Please design the body that holds a robot joint's frameless motor and centres it on the reducer. Heights z are from the joint's output face.

- The reducer's rear face is at z = 126, with a spigot 159.99 mm across and 3 high, and eight M6 threads on 173 mm from 22.5°.
- A shaft seal, 85 mm outside, lies at z = 130 to 138. A bearing, 85 mm outside, lies at 143 to 153 and floats on a 3 mm high wave spring in front of it (230 N).
- The stator is 141.87 mm across, at z = 167 to 212. Its windings reach 12 mm further each way, up to 138 mm across.
- A rear plate enters from z = 229 with a 142.02 mm spigot, 3 long. Its four M4 screws, on 151 mm from 18°, reach 8 mm in.
- Three 5 mm motor leads leave at 180°, in a row 20 mm wide, and a sensor lead at 270°.

It goes in through a 198 mm opening; behind z = 140 stay within 170 mm, as wires pass there. The stator's heat must get out. 400 a year.

Stator, bearing and reducer need one common axis, and all their seats are round, so this is turned. 6061 carries the stator's heat away well and cuts easily.

A 160 mm bore, 4 mm deep, fits over the reducer's spigot. The flange is 185 mm across and 12 mm thick, which passes the opening and takes the eight M6 screws. Behind it the body is 160 mm, leaving 1.5 mm beside the 10 mm screw heads.

The stator's bore is 142 mm, with a 9 mm wall. A step to 140 mm at z = 167 stops the stator, which is bonded in, and clears its windings. The same 142 mm bore receives the rear plate, so both rotor bearings follow it.

Seal and front bearing have 85 mm seats either side of a 2 mm web with a 75 mm bore. The web carries the spring's 230 N.

Open slots at the rear edge, 24 and 8 mm wide, let the leads out without threading them. The M4 threads are 10 mm deep.

The part in CadQuery (millimetres):

```python
"""Large motor case."""

import math
import cadquery as cq


class Ring:
    """Screws or pins of one size, evenly spaced on a circle."""

    def __init__(self, count, size, circle, start=0, length=0):
        self.count = count
        self.size = size
        self.circle = circle
        self.start = start
        self.length = length


PITCH = {4: 0.7}
TAP_DRILL = {4: 3.3}
CLEAR = {6: 6.6}
DRILL_POINT = 140
LEAD_IN = 0.5
SPIGOT = 3
SENSOR_NOTCH = 8
LARGE_D = 238

# z runs from the face of the link that the output is bolted to toward the lid
z_motor = 126
gear_spigot = 160
front_bearing = (65, 85, 10)
preload = (3, 6.5, 230)  # the wave spring's fitted and free height, and its force
shaft_seal_w = 8

# frameless motor and its case
stator = 142
stack = 45
coil = 12
case = 160
case_flange = 185
case_flange_t = 12
motor_screws = Ring(8, 6, 173, 22.5, 25)
plate_t = 12
plate_screws = Ring(4, 4, 151, 18, 20)
motor_plug_pitch = 7.5

z_seal = z_motor + SPIGOT + 1
z_spring = z_seal + shaft_seal_w + 2
z_front = z_spring + preload[0]
z_room = z_front + front_bearing[2]
z_stack = z_room + 2 + coil
z_leads = z_stack + stack
z_rear = z_leads + coil + 2
z_end = z_rear + SPIGOT
z_flange = z_motor + case_flange_t
notch = 3 * motor_plug_pitch + 1.5
seat = front_bearing[1]
web = math.ceil((front_bearing[0] + front_bearing[1]) / 2)  # bears only on the ball bearing's outer ring


def half_section(corners):
    """The half section of a round piece: (diameter, z), with a third number for a chamfer."""
    places = [cq.Vector(d / 2, z) for d, z, *_ in corners]
    points = []
    for k, (_, _, *edge) in enumerate(corners):
        corner = places[k]
        if edge:
            for neighbour in (places[k - 1], places[(k + 1) % len(places)]):
                points.append(corner + (neighbour - corner).normalized() * edge[0])
        else:
            points.append(corner)
    return [(p.x, p.y) for p in points]


def turned(corners):
    return cq.Workplane("XZ").polyline(half_section(corners)).close().revolve(360, (0, 0, 0), (0, 1, 0))


body = turned([
    (gear_spigot, z_motor, LEAD_IN), (case_flange, z_motor, LEAD_IN), (case_flange, z_flange, 0.3), (case, z_flange), (case, z_end, 0.3),
    (stator, z_end, LEAD_IN), (stator, z_stack), (stator - 2, z_stack), (stator - 2, z_room), (seat, z_room, LEAD_IN), (seat, z_spring),
    (web, z_spring), (web, z_spring - 2), (seat, z_spring - 2), (seat, z_seal, LEAD_IN), (gear_spigot, z_seal)])

# Angle and width: the ways out for the motor's leads, and for its thermistor's.
for angle, width in [(180, notch), (270, SENSOR_NOTCH)]:
    body = body.cut(
        cq.Workplane("XY")
        .box(LARGE_D, width, LARGE_D, centered=(False, True, False))
        .translate((0, 0, z_leads + 0.5))
        .rotate((0, 0, 0), (0, 0, 1), angle)
    )

# motor screws
body = body.cut(
    cq.Workplane("XY", origin=(0, 0, z_motor))
    .polarArray(motor_screws.circle / 2, motor_screws.start, 360, motor_screws.count)
    .circle(CLEAR[motor_screws.size] / 2)
    .extrude(case_flange_t + 0.5)
)

# rear plate screws: blind and two pitches deeper than the screws; threads are plain, at their major diameter
size = plate_screws.size
core = TAP_DRILL[size]
depth = math.ceil(plate_screws.length - plate_t + 2 * PITCH[size])
end = depth + 3 * PITCH[size]
tip = end + core / 2 / math.tan(math.radians(DRILL_POINT / 2))
thread = turned([(0, 1), (size, 1), (size, -depth), (core, -depth), (core, -end), (0, -tip)]).val()
body = body.cut(
    cq.Workplane("XY", origin=(0, 0, z_end))
    .polarArray(plate_screws.circle / 2, plate_screws.start, 360, plate_screws.count)
    .eachpoint(lambda loc: thread.moved(loc), useLocalCoordinates=True)
)

result = body
```
